Across the middle of a mobile robot, a member must join the base to the deck 95 mm above its foot plate, lead cables up and house a stop button in each end. From its middle, the deck's M5 screws lie at ±130 and ±215 mm along its length, and 25 mm cable holes in deck and base at ±18 and ±54 mm; the foot is a 6 mm aluminium plate, 92 x 526 mm, to which it is welded. The buttons sit in plastic wells 48 mm across, each held by two 2.9 mm screws from the sides, 7 mm from the end and 74 mm above the foot, and the deck ends at ±270 mm. Two boxes at a shelf's edge tilt the deck along the member with 120 N·m; 150 a year.

Cables and buttons both want a hollow member, so I use aluminium box section, 95 mm high, 60 mm wide, with a 3 mm wall. That isn't a stock size, so it is extruded to order with its own die; a year's 150 beams take about 77 m, or 186 kg. Inside it is 54 mm wide, which takes the 48 mm wells. It is sawn to 514 mm, so the wells' flanges stay under the deck.

Four 25 mm holes go through top and bottom for the cables. They make the middle the weakest place in bending, with a section modulus of about 16,800 mm³. If the beam took the whole 120 N·m alone, it would bend there at about 7 MPa. Its top wall would work harder: an outer deck screw would pull with about 200 N midway between the side walls, which makes some 30 MPa. Even softened by welding, 6063-T6 yields only at about 65 MPa, so it is strong enough.

The wall is too thin for M5 threads, so four 7 mm holes in the top take blind rivet nuts. Two 3.4 mm holes near each end, one in each side wall, pass the wells' screws. All holes are drilled in a jig, and the beam is powder coated on its foot.

CAD program (CadQuery, mm):

```python
"""Cross beam."""

import cadquery as cq

BOTH = (-1, 1)
CLEAR = {3: 3.4, 4: 4.5, 5: 5.5, 6: 6.6, 8: 9}
LID_Z = 208
LID_T = 2
BASE_TOP = LID_Z + LID_T
DECK_Z = 311
BEAM_W = 60
BEAM_WALL = 3
BEAM_END = 257
FOOT_T = 6
BEAM_Z = BASE_TOP + FOOT_T
BEAM_H = DECK_Z - BEAM_Z
BEAM_SCREWS = [(0, s * y) for y in (130, 215) for s in BOTH]
RIVET_NUT = (7, 12)  # M5
DUCTS, DUCT_D = (-54, -18, 18, 54), 25  # cable ways through the beam
WELL_SCREW = (7, 290)


beam = (
    cq.Workplane("XZ", origin=(0, 0, BEAM_H / 2))
    .rect(BEAM_W, BEAM_H)
    .rect(BEAM_W - 2 * BEAM_WALL, BEAM_H - 2 * BEAM_WALL)
    .extrude(BEAM_END, both=True)
)
beam = (
    beam.faces(">Z")
    .workplane(origin=(0, 0, 0))
    .pushPoints([(0, y) for y in DUCTS])
    .hole(DUCT_D)
)
beam = (
    beam.faces(">Z")
    .workplane(origin=(0, 0, 0))
    .pushPoints(BEAM_SCREWS)
    .hole(RIVET_NUT[0], BEAM_WALL)
)
beam = (
    beam.faces(">X")
    .workplane(origin=(0, 0, 0))
    .pushPoints([(s * (BEAM_END - WELL_SCREW[0]), WELL_SCREW[1] - BEAM_Z) for s in BOTH])
    .hole(CLEAR[3])
)

result = beam
```
